- A child's finger pushes this piece sideways to drive the eraser of a drawing board. 200,000 a year.
- Datum: its own axis, with Z running into the board from the frame's face. X is the direction of travel.
- It works through a slot 4.8 wide and 229 long in the cover, whose front is at Z−2, and travels 191 in it. Rails continue the slot's sides to Z9.
- Behind them lies the eraser's foot, front at Z9.2: a 2.4 hole on the axis, and two slots 2.1×1.5, 2.8 deep, at X±4.5, flared at 45 degrees to 2.8×2.2 at the mouth.
- A 2.2×9.5 screw comes from behind, its head seated at Z11.
- The eraser's arm reaches 145 to one side and has no other guide against skewing; about 1 mm at its tip is allowed.
- Pull 90 N. Straight-opening tools.

Squareness decides the stem. Two shoes, 36 mm apart over their ends, run in the slot with 0.25 mm of play. That allows 0.4 degrees, or 1 mm at 145 mm. A 1.8 mm web joins them to the round stem.

Two keys, tapered by 4 degrees, find the slots in the foot. Keys 1.4 mm wide would have 0.07 mm of play a side below the slots' flared mouths, 5.5 mm from the axis, and only the screw's clamping would keep the arm square. If it slipped, or was tightened with the arm askew, they would allow another 0.7 degrees, or 1.9 mm at the tip, and the shoes already use up the 1 mm allowed. So the keys are 1.6 mm wide at their root, against the slots' 1.5, and wedge in them as the screw draws up. They bind about 0.4 mm before the stem seats, and the screw must press them home, 0.03 mm a side. That leaves the arm only the shoes' 1 mm. The web under the keys is 2 mm thick at the cap and still 1.65 mm at the foot, so the wider keys make no undercut. The screw grips 11 − 9.2 = 1.8 mm of foot and then 7.7 mm of stem, 3.5 diameters. At 90 N the stem's thinnest section, about 24 mm² with its web, sees 3.8 MPa.

The cap is 44 x 17 mm and 7 high, with a rounded edge, and floats 0.3 mm off the cover so that it doesn't rub. It is hollow with a 1.8 mm wall, and the stem is cored for the screw, so no thick lump sinks there. The 2 mm web under the keys is thicker than the wall it stands on, though, and may leave a faint sink mark on the cap's face. The whole knob is one injection moulding in ABS and leaves the mould along its axis.

The model, in FreeCAD:

```python
"""Knob."""

import math
import FreeCAD as App
import Part
from FreeCAD import Vector

wall = 1.8
rib = 1.5
play = 0.3
rib_slope = 0.6
ledge = 6                                                    # the frame's level on which the cover lies; the shoes end short of it
bezel_front = -2
small_pilot_d = 1.8
slot_w = 4.8
foot_front = 9.2
foot_back = 12
knob_w, knob_h, knob_t, guide_l, guide_play = 44, 17, 7, 36, 0.25
key_x = 4.5
key_l = 2
key_t = 1.6                                                  # over the 1.5 of the foot's slots, so that the tapered keys wedge
key_web_t = 2                                                # at the cap; with its draft it is still wider than the keys at the foot
knob_root, shoe_end = bezel_front - play - knob_t + wall, ledge - 0.7

X, Z = Vector(1, 0, 0), Vector(0, 0, 1)


def lean(height, angle):
    return height * math.tan(math.radians(angle))


def tapered_block(x, length, width, bottom, top, angle):
    dx, dy = length / 2, width / 2
    d = lean(top - bottom, angle)
    block = Part.makeWedge(
        -dx, 0, -dy, -dy + d, -dx + d,
        dx, top - bottom, dy, dy - d, dx - d,
    )
    return block.rotated(Vector(), X, 90).translated(Vector(x, 0, bottom))


def knob_cap(grow=0):
    top = bezel_front - play
    height = knob_t + grow
    bottom = top - height
    r_top = knob_h / 2 + grow
    r_bottom = r_top - lean(height, 5)
    x = (knob_w - knob_h) / 2

    half_cone = Part.makeCone(r_bottom, r_top, height, Vector(0, 0, bottom), Z, 180)
    right = half_cone.rotated(Vector(), Z, -90).translated(Vector(x, 0, 0))
    left = half_cone.rotated(Vector(), Z, 90).translated(Vector(-x, 0, 0))
    profile = Part.makePolygon([
        Vector(-x, -r_bottom, bottom),
        Vector(-x, r_bottom, bottom),
        Vector(-x, r_top, top),
        Vector(-x, -r_top, top),
        Vector(-x, -r_bottom, bottom),
    ])
    middle = Part.Face(profile).extrude(Vector(2 * x, 0, 0))

    cap = middle.multiFuse([left, right]).removeSplitter()
    rim = [e for e in cap.Edges if all(abs(v.Z - bottom) < 1e-5 for v in e.Vertexes)]
    return cap.makeFillet(4 + grow, rim)


shoe, end = (slot_w - guide_play) / 2 + lean(bezel_front - knob_root, rib_slope), key_x + key_l / 2 + play
shoe_x = (guide_l - rib) / 2

post_l = foot_front - knob_root
post = Part.makeCone(shoe, shoe - lean(post_l, rib_slope), post_l, Vector(0, 0, knob_root))
guide = tapered_block(0, guide_l, wall, knob_root, shoe_end, rib_slope)

# shoes that run in the bezel's slot, and keys into the foot
shoes = [tapered_block(x, rib, 2 * shoe, knob_root, shoe_end, rib_slope) for x in (-shoe_x, shoe_x)]
keys = [tapered_block(x, key_l, key_t, foot_front, foot_back - play, 4) for x in (-key_x, key_x)]
key_web = tapered_block(0, 2 * end, key_web_t, knob_root, foot_front, rib_slope)

# a cored hole for a screw, with its mouth at foot_front
pilot = Part.makeCone(
    small_pilot_d / 2 - lean(post_l, rib_slope), small_pilot_d / 2, post_l, Vector(0, 0, knob_root)
)

result = (
    knob_cap()
    .cut(knob_cap(-wall))
    .multiFuse([post, guide, *shoes, key_web, *keys])
    .cut(pilot)
    .removeSplitter()
)
Part.show(result)
```
